A shuttle's lifting deck rides on cams through rollers, and this part joins one roller to the deck. Taking the roller's axis as datum, the underside of the deck, a 15 mm steel plate, lies 33 mm above. The roller is 32 mm across and 15 mm wide, and is clamped against the part's face by an M12 x 1.5 stud with 14 mm of thread. The cam's edge passes 16 mm below the axis and just overlaps the part's plane; a crank that turns beside it also comes up to 16 mm below. The opening in the hood below the deck allows 40 mm of width, plus welds. The load is up to 5.2 kN, upward at the roller's middle. Build 800 a year.

The roller hangs beside the lug, so its load bends the lug sideways: 5.2 kN x 15 mm from middle to middle = 78 N m. I cut the lug from 15 mm S355, which also gives the stud its full 14 mm of thread. Just above the hole it is 31 mm wide, and 78 N m there gives 68 MPa.

The nose ends 14 mm below the axis, inside the roller's outline. Cam and crank both pass 16 mm below, so neither can touch the lug, even if the deck sits a little out along the shaft. From this rounded nose the sides widen to 40 mm at the deck, where the weld needs length.

A tab 20 mm wide and 12 mm high stands on top. It fits a slot in the deck plate, places the lug for welding and stays 3 mm below the plate's upper face. The M12 x 1.5 thread is cut after welding.

CAD program (FreeCAD, mm):

```python
"""Roller lug."""

import FreeCAD as App
import Part
from FreeCAD import Vector

DECK_T = 15
TREAD_T = 3
DECK_TOP = 215
DECK_Z = DECK_TOP - TREAD_T - DECK_T
LIFT_Z = 86
CAM_R = 62
FOLLOWER_D = 32
STUD_D = 12
LUG_W = 40
LUG_T = 15
LUG_NOSE = 14
TAB_W = 20
TAB_H = 12
FOLLOWER_Z = LIFT_Z + CAM_R + FOLLOWER_D / 2

top = DECK_Z - FOLLOWER_Z
outline = Part.makePolygon([
    Vector(2 - LUG_NOSE, -LUG_NOSE, 0),
    Vector(LUG_NOSE - 2, -LUG_NOSE, 0),
    Vector(LUG_W / 2, top, 0),
    Vector(TAB_W / 2, top, 0),
    Vector(TAB_W / 2, top + TAB_H, 0),
    Vector(-TAB_W / 2, top + TAB_H, 0),
    Vector(-TAB_W / 2, top, 0),
    Vector(-LUG_W / 2, top, 0),
    Vector(2 - LUG_NOSE, -LUG_NOSE, 0),
])
lug = Part.Face(outline).extrude(Vector(0, 0, LUG_T))

nose_edges = [
    e for e in lug.Edges
    if abs(e.CenterOfMass.y + LUG_NOSE) < 0.01 and abs(e.CenterOfMass.z - LUG_T / 2) < 0.01
]
lug = lug.makeFillet(LUG_NOSE - 1, nose_edges)
lug = lug.cut(Part.makeCylinder(STUD_D / 2, LUG_T))  # M12 x 1.5

result = lug
Part.show(result)
```
